A welding robot's lower arm leans up to 70° either way from upright, and its weight loads the shoulder drive with 370 Nm times the sine of the lean. Design the tension spring, one on each side of the arm, that leaves the drive no more than 150 Nm at any lean, yet pulls under 200 N upright so that it can be hooked on. Taking the shoulder axis as datum, the lower pin is fixed 170 mm above it and the upper pin swings with the arm at 600 mm; both are parallel to the axis and carry rollers 19.9 mm across in a 13 mm wide track. Beside the lower roller a frame lug stands 9 mm outboard of the spring's centre plane and reaches 14 mm round the pin, and a housing of 147 mm radius about the shoulder axis lies below. Spatter and dust reach the spring, and 2,400 are needed a year.

The pins stand 430 mm apart upright and 565 mm at full lean, where the spring's lever about the shoulder is 170 mm. I coil spring steel wire of 7.5 mm to 50 mm outside. Its 47 turns work like about 43 full ones, as the end turns are smaller, and give 9.5 N/mm. With 15 mm of stretch upright it pulls 140 N; at full lean it pulls 1,420 N. The pair then gives 480 Nm against 350, which leaves 130 Nm.

Each end narrows over three turns to a loop 35 mm outside and 20 mm inside, which hangs on the roller. The small loop shortens the wire's bending lever: it bears about 630 MPa at full lean, where a hook as wide as the coil would bear about 870. The cone also keeps the end turns narrow where the lug and the housing are nearest.

The model, in FreeCAD:

```python
"""Balance spring. One wire; at each end it narrows in a cone to a small loop.

It is drawn stretched, as at 51 degrees of lean, with 510 between the loops' centres; it is wound to 415 between them.
It stands along z from the outer end of its lower loop: the lower pin's axis is at z = 17.5, and both pins lie along y.
"""

import math
import FreeCAD as App
import Part
from FreeCAD import Vector

LOWER_ARM = 600
LEAN = -51


def polar(radius, angle, x=0, y=0):
    return x + radius * math.cos(math.radians(angle)), y + radius * math.sin(math.radians(angle))


SPRING_Z = 170
SPRING_D = 50
SPRING_WIRE = 7.5
SPRING_LOOP, SPRING_NECK, SPRING_TURNS, CONE_TURNS = 35, 24, 47, 3  # the loops bear 630 MPa at full lean
SPRING_SPAN = math.dist(polar(LOWER_ARM, 90 - LEAN), (0, SPRING_Z))
SPRING_FITTED = SPRING_SPAN + SPRING_LOOP

mean, loop, centre = (SPRING_D - SPRING_WIRE) / 2, (SPRING_LOOP - SPRING_WIRE) / 2, SPRING_LOOP / 2
pitch = (SPRING_SPAN - 2 * SPRING_NECK) / SPRING_TURNS
half = [(x, 0, z) for x, z in (polar(loop, angle, 0, centre) for angle in range(130, 391, 20))]
for turns in (k / 8 for k in range(2, 4 * SPRING_TURNS + 1)):
    radius = SPRING_WIRE + (mean - SPRING_WIRE) * math.sin(math.pi / 2 * min(1, turns / CONE_TURNS))
    half.append((*polar(radius, 360 * turns), centre + SPRING_NECK + pitch * turns))
curve = Part.BSplineCurve()
curve.interpolate([Vector(*at) for at in half + [(x, -y, SPRING_FITTED - z) for x, y, z in half[-2::-1]]])
path = curve.toShape()

# the path in equal lengths, one for each turn
ends = [path.getParameterByLength(path.Length * k / SPRING_TURNS) for k in range(1, SPRING_TURNS)]
ends = [curve.FirstParameter] + ends + [curve.LastParameter]
wire = Part.Wire([curve.toShape(start, end) for start, end in zip(ends, ends[1:])])

section = Part.makeCircle(SPRING_WIRE / 2, curve.value(ends[0]), path.tangentAt(ends[0]))
spring = wire.makePipeShell([Part.Wire([section])], True, False)

result = spring
Part.show(result)
```
